A compact air cylinder turns the rotor of a blood sampling valve by 30 degrees, and this link joins its straight rod to the rotor's pin. From the pin's axis at either end of travel, the rod comes in level from behind, its M8 thread, 16 mm long from a shoulder, ending 12.5 mm away; over the 15 mm stroke the 4 mm steel pin rises 1 mm and sinks again. The pin projects 10.5 mm from the rotor's face, which lies 8 mm to one side of the rod's axis, and the force reaches 63 N forward and 47 N back. Room on the other side ends 16 mm from the rod's axis. These places are nominal: at assembly the valve is set up to 1.4 mm either way, both along the rod and sideways. Saline may splash it; the yearly need is 300.

The pin moves on an arc and the rod in a line, so the link needs a slot across the stroke. Mine is 4.1 mm wide, for little lost motion, and 7.5 mm high, which takes the 1 mm rise with room for errors in height.

Brass runs well against a steel pin without grease and resists saline. The block is milled in two set-ups, and its end is drilled and tapped M8 in a jig.

It is 12 mm wide, 14 mm high and 28.5 mm long, and stays 2 mm clear of the rotor, or 0.6 mm with the valve set fully toward it. The pin bears over 8.5 mm, or 7.1 mm with the valve set fully away, so pressure is at most 63 / (4 x 7.1) = 2.2 MPa.

The rod engages for 10 mm, or 8.6 mm with the link set fully forward. The thread runs 3.5 mm deeper than the rod's end, so that the link can be screwed along the rod to match the pin, then locked with a nut. Behind it the rod has 16 - 10 = 6 mm of thread and the thin nut takes 4 mm, which leaves 2 mm for the 1.4 mm that the link may have to go back. This sets its length: a link 1.5 mm longer would leave only 0.5 mm. Nearly 5 mm of metal remains between hole and slot.

The part in build123d (millimetres):

```python
"""Yoke. About the drive pin."""

from build123d import *

YOKE_BACK = 22.5  # leaves thread behind the nut, so that the link can be set back
CUT = Mode.SUBTRACT
X, Y, Z = Vector(1, 0, 0), Vector(0, 1, 0), Vector(0, 0, 1)
ALONG = {"x": X, "y": Y, "z": Z}


def across(axis, at):
    """The sketch plane across an axis. Its coordinates are (y, z), (x, z) or (x, y)."""
    return {"x": Plane.YZ.offset(at), "y": Plane.XZ.offset(-at), "z": Plane.XY.offset(at)}[axis]


def rounds(axis, start, end, d, centres=((0, 0),), mode=Mode.ADD):
    with BuildSketch(across(axis, start)) as sketch:
        with Locations(*centres):
            Circle(d / 2)
    extrude(sketch.sketch, amount=end - start, dir=ALONG[axis], mode=mode)


def holes(axis, start, end, d, centres=((0, 0),)):
    rounds(axis, start, end, d, centres, CUT)


def pads(axis, start, end, size, centres=((0, 0),), radius=0, mode=Mode.ADD):
    with BuildSketch(across(axis, start)) as sketch:
        with Locations(*centres):
            RectangleRounded(*size, radius) if radius else Rectangle(*size)
    extrude(sketch.sketch, amount=end - start, dir=ALONG[axis], mode=mode)


def windows(axis, start, end, size, centres=((0, 0),), radius=0):
    pads(axis, start, end, size, centres, radius, CUT)


with BuildPart() as yoke:
    pads("y", -6, 6, (YOKE_BACK + 6, 14), [(3 - YOKE_BACK / 2, 0)], 1)
    windows("y", -6, 6, (4.1, 7.5), radius=2)
    holes("x", -YOKE_BACK, -7, 8)  # M8

result = yoke.part
```
